The filler of a crop-spray tank has a lift-out strainer whose rim is clamped between the tank's neck and the screw cap. Both joints leak without a seal, and the same seal should do for each.

The neck's end face is a ring from 93 to 100 mm in diameter. Strainer and cap each have a round collar of 92.4 mm for the seal to sit on, and the strainer's rim is 99 mm across. The cap is closed by hand, and is drawn with 1.6 mm between the faces at each joint. The seal must stay on its collar when the cap or strainer is lifted off in the field. It sees solvents and splashing liquid but no real pressure. 40,000 a year.

Flat faces and almost no pressure need only a flat ring, cut from sheet on a steel-rule die. That tool is cheap beside a rubber mould. Solvents in crop sprays rule out ordinary rubbers, so the sheet is FKM.

For sheet of 2 mm, a gap of 1.6 mm is a squeeze of 20 per cent, which is more than a hand-tightened cap gives. Solid FKM of 70 Shore A needs about 1.4 MPa for it. On the neck's 900 mm² that is 1.3 kN, and with the friction of thread and seal about 25 N m at the cap. A hand gives about 10 N m, so 0.5 kN or 0.55 MPa. That squeezes each ring by about 10 per cent, to 1.8 mm and not 1.6 mm. On flat faces this is enough against splashing liquid without pressure, and the cap only stands 0.4 mm higher on its thread.

The bore is 91.4 mm, 1 mm under the collar. The ring is stretched by about 1 per cent and so stays on when the cap or strainer comes off. The outside is cut to 99 mm and grows to nearly 100 mm on the collar, so it stands out 0.5 mm all round the strainer's rim. Between the edge of that rim and the neck's bore, the sealing band is 3 mm wide. With no top or bottom, it cannot be fitted wrongly.

The part in OpenSCAD (millimetres):

```openscad
// Cap gasket.

$fn = 240;

NECK_D = 100;
GASKET = 2;
CAP_SEAL = [91.4, NECK_D - 1];  // bore, outside diameter

eps = 0.01;

module washer(bore, d, thick) {
    difference() {
        cylinder(d = d, h = thick);
        translate([0, 0, -eps])
            cylinder(d = bore, h = thick + 2 * eps);
    }
}

washer(CAP_SEAL[0], CAP_SEAL[1], GASKET);
```
